The last segment of each digit of a child's prosthetic hand, thumb included, grips through a silicone pad that is cast onto it and mustn't peel off. It hinges on the segment behind by a 3.5 mm sleeve with 5.5 × 0.6 mm heads, 12.4 mm apart, through a tongue 8 mm wide with a nose of 4.1 mm radius, whose shoulders stand 6.1 mm from the axis, whose back edge, 2.2 mm from it, is the stop when straight, and whose heel, a flat 4.3 mm from it on the palm side, is the stop when curled; a spring leg of 0.4 mm wire reaches 9 mm forward, 2.3 mm above the axis, and a 0.6 mm wire rope that curls the tip arrives 3 to 4 mm below it, to be looped under a 2.2 × 6.5 mm tapping screw. The pad bears up to 8 N about 16 mm out, which puts some 40 N on the rope; the digit is 13.6 mm wide, and 250 are needed a year.

The tongue asks for a fork. Its ears are 8.4 mm apart and rounded to 5.8 mm, 0.3 mm clear of the shoulders. Recesses for the sleeve's heads leave 2 mm of ear at the bore, and the joint's 40 N or so gives about 3 MPa there. A bridge across the back meets the tongue's edge when the digit is straight. When it's curled, the fork's flat floor, 4.4 mm from the axis, meets the tongue's heel.

The rope's screw stands 7.4 mm ahead of the axis, in a slot open to the palm side, so the loop can be clamped from below. A narrow slot higher up takes the spring's leg.

The pad lies on a slope toward the point. Glue alone could peel, so a tunnel runs round a small bar, 3 × 1.5 mm, and the silicone closes a loop through it.

The tip tapers to a point 22 mm from the joint. It's solid ABS, printed on its side in 0.1 mm layers, so that each ear lies within its layers. One shape serves all five digits.

The part in CadQuery (millimetres):

```python
"""Fingertip."""

import math
import cadquery as cq

M2_HEAD_ROOM = 4.6
TAPPING_PILOT = 1.7
TAPPING_L = 6.5
FINGER_W, FINGER_EDGE = 13.6, 4
ROOT_H = 11.4
EAR_R = 5.8
EAR_GAP = 8.4
TONGUE_R = 4.1
JOINT_PLAY, SEAM, STOP_GAP, SEAM_DEPTH, SEAM_FOOT = 0.3, 2.1, 0.1, 0.25, 3.2
PIVOT_BORE = 3.7
PIVOT_LEAD = 0.2
PIVOT_HEAD_D = 5.5
PIVOT_HEAD_H = 0.6
PIVOT_GRIP = FINGER_W - 2 * PIVOT_HEAD_H
DUCT_W = 4
SPRING_WIRE = 0.4
SPRING_R = 2.3
SPRING_LEG = 9
SPRING_ROOF, LEG_SLOT = SPRING_R + SPRING_WIRE / 2, 1.2
TIP_ROWS = [(-7, 6.8, 5.7, -5.7, 3.2, 3.2), (2, 6.8, 5.7, -5.7, 3.2, 3.2), (8, 6.8, 5.4, -5.8, 2.8, 2.8), (13, 6.3, 4.8, -5.2, 2.6, 2.6), (17, 5.2, 3.9, -3.8, 2.4, 2.4), (20, 3.5, 2.9, -1.9, 2.2, 2.2), (22, 1.3, 1.7, 0.1, 2, 2)]
PAD_START, PAD_END = (10.8, -3), (22.5, 0.2)
PAD_LOOP_AT, PAD_LOOP_W, PAD_LOOP_T, PAD_BAR = 4.4, 4, 1.5, (3, 1.5)
ANCHOR_X = 7.4
ANCHOR_Z = -2.8


def polar(r, degrees, centre=(0, 0)):
    return centre[0] + r * math.cos(math.radians(degrees)), centre[1] + r * math.sin(math.radians(degrees))


def last_below(values, s):
    """The index of the last of the rising values that is not above s."""
    return sum(v <= s for v in values) - 1


def smooth(rows, s):
    """The row at s on a curve through rows that never overshoots them; the first number of a row is its place."""
    k = min(max(last_below([r[0] for r in rows], s), 0), len(rows) - 2)
    rates = [[(v - u) / (b[0] - a[0]) for u, v in zip(a, b)] for a, b in zip(rows, rows[1:])]
    slopes = [rates[0], *([2 * p * q / (p + q) if p * q > 0 else 0 for p, q in zip(a, b)] for a, b in zip(rates, rates[1:])), rates[-1]]
    h = rows[k + 1][0] - rows[k][0]
    t = (s - rows[k][0]) / h
    return [(1 + 2 * t) * (1 - t) ** 2 * a + t * (1 - t) ** 2 * h * p + t * t * (3 - 2 * t) * b + t * t * (t - 1) * h * q for a, b, p, q in zip(rows[k], rows[k + 1], slopes[k], slopes[k + 1])]


def section(x, half, top, bottom, n_top, n_bottom, mid, count=24):
    """A closed outline across X; fullness 2 is an ellipse, 4 nearly square."""
    fine = []
    for k in range(721):
        c, s = polar(1, k / 2 - 90)
        n, high = (n_top, top - mid) if s > 0 else (n_bottom, mid - bottom)
        r = (abs(c) ** n + abs(s) ** n) ** (-1 / n)
        fine.append(cq.Vector(x, half * r * c, mid + high * r * s))
    run = [0]
    for a, b in zip(fine, fine[1:]):
        run.append(run[-1] + (b - a).Length)
    points = []
    for k in range(count):
        s = run[-1] * k / count
        i = last_below(run, s)
        points.append(fine[i] + (fine[i + 1] - fine[i]) * ((s - run[i]) / (run[i + 1] - run[i])))
    return cq.Wire.assembleEdges([cq.Edge.makeSpline(points, periodic=True, parameters=list(range(count + 1)))])


def skin(rows, count=14):
    """A smooth solid along X through rows."""
    rows = [(*r, (r[2] + r[3]) / 2) for r in rows]
    places = [rows[0][0] + (rows[-1][0] - rows[0][0]) * k / (count - 1) for k in range(count)]
    return cq.Workplane(obj=cq.Solid.makeLoft([section(*smooth(rows, x)) for x in places]))


def brick(xs, ys, zs):
    """A box between two values on each axis."""
    return cq.Workplane(origin=(min(xs), min(ys), min(zs))).box(*(abs(b - a) for a, b in (xs, ys, zs)), centered=False)


def both(size):
    return -size / 2, size / 2


def across(width):
    """A workplane in x and z from which extrude(width) is centred on y = 0."""
    return cq.Workplane("XZ", origin=(0, width / 2, 0))


def seam_groove():
    """The V that sets one segment off from the next, across the back of a joint."""
    flares = [(-2.4, 2), (0, 0), (2.4, 2)]
    sections = []
    for x, flare in flares:
        grow = flare - SEAM_DEPTH
        outline = cq.Sketch().rect(FINGER_W + 2 * grow, ROOT_H + 2 * grow).vertices().fillet(FINGER_EDGE + 0.4 + grow)
        sections.append(outline.reset().moved(cq.Location(cq.Vector(0, 0, x - SEAM - STOP_GAP / 2))))
    groove = cq.Workplane("YZ").placeSketch(*sections).loft(ruled=True)
    return brick((-SEAM - 2, -SEAM + 2), both(FINGER_W + 2), (SEAM_FOOT, ROOT_H)).cut(groove)


def cut_ears(body):
    """Forks the end that points to -x: round ears, a bridge that stops the next segment when straight, and the seats of the pivot's heads."""
    waste = (
        across(FINGER_W + 4)
        .moveTo(-SEAM, 10)
        .lineTo(-SEAM, math.sqrt(EAR_R**2 - SEAM**2))
        .threePointArc((-EAR_R, 0), (0, -EAR_R))
        .lineTo(0, -10)
        .lineTo(-20, -10)
        .lineTo(-20, 10)
        .close()
        .extrude(FINGER_W + 4)
    )
    room = TONGUE_R + JOINT_PLAY
    slot = (
        across(EAR_GAP)
        .moveTo(room, 0)
        .threePointArc((0, room), (-SEAM, math.sqrt(room**2 - SEAM**2)))
        .lineTo(-SEAM, 10)
        .lineTo(-10, 10)
        .lineTo(-10, -10)
        .lineTo(room, -10)
        .close()
        .extrude(EAR_GAP)
    )
    # The pivot's bore with its lead-ins and the seats of its heads
    bore, head, grip = PIVOT_BORE / 2, (PIVOT_HEAD_D + JOINT_PLAY) / 2, PIVOT_GRIP / 2
    half = [(bore, grip - PIVOT_LEAD), (bore + PIVOT_LEAD, grip), (head, grip), (head, FINGER_W), (0, FINGER_W)]
    pivot = (
        cq.Workplane("XY")
        .polyline([(r, -y) for r, y in reversed(half)] + half)
        .close()
        .revolve(360, (0, 0), (0, 1))
    )
    return body.cut(waste).cut(slot).cut(seam_groove()).cut(pivot)


def pad_room():
    """All that lies on the pad's side of the tip's slope, and the tunnel through which the silicone closes a loop round a bar of the tip."""
    run, rise = PAD_END[0] - PAD_START[0], PAD_END[1] - PAD_START[1]
    x, z = polar(PAD_LOOP_AT, math.degrees(math.atan2(rise, run)), PAD_START)
    slope = cq.Plane(origin=(x, 0, z), xDir=(run, 0, rise), normal=(0, -1, 0))
    room = across(20).polyline([PAD_START, PAD_END, (PAD_END[0], -10), (PAD_START[0], -10)]).close().extrude(20)
    loop = (
        cq.Workplane(slope)
        .box(PAD_BAR[0] + 2 * PAD_LOOP_T, 2 * (PAD_BAR[1] + PAD_LOOP_T), PAD_LOOP_W)
        .edges("|Y")
        .fillet(PAD_LOOP_T + 0.6)
    )
    bar = cq.Workplane(slope).box(PAD_BAR[0], 2 * PAD_BAR[1], PAD_LOOP_W + 2).edges("|Y").fillet(0.6)
    return room.union(loop.cut(bar))


tip = skin(TIP_ROWS, count=12).cut(pad_room())
tip = cut_ears(tip)
tip = tip.cut(brick((0, SPRING_LEG + 0.5), both(DUCT_W), (SPRING_ROOF - LEG_SLOT, SPRING_ROOF)))

anchor = cq.Workplane("XY", origin=(ANCHOR_X, 0, ANCHOR_Z))
tip = tip.cut(anchor.circle(M2_HEAD_ROOM / 2).extrude(-10 - ANCHOR_Z))
tip = tip.cut(brick((0, ANCHOR_X), both(DUCT_W), (-10, ANCHOR_Z)))
tip = tip.cut(anchor.circle(TAPPING_PILOT / 2).extrude(TAPPING_L))

result = tip
```
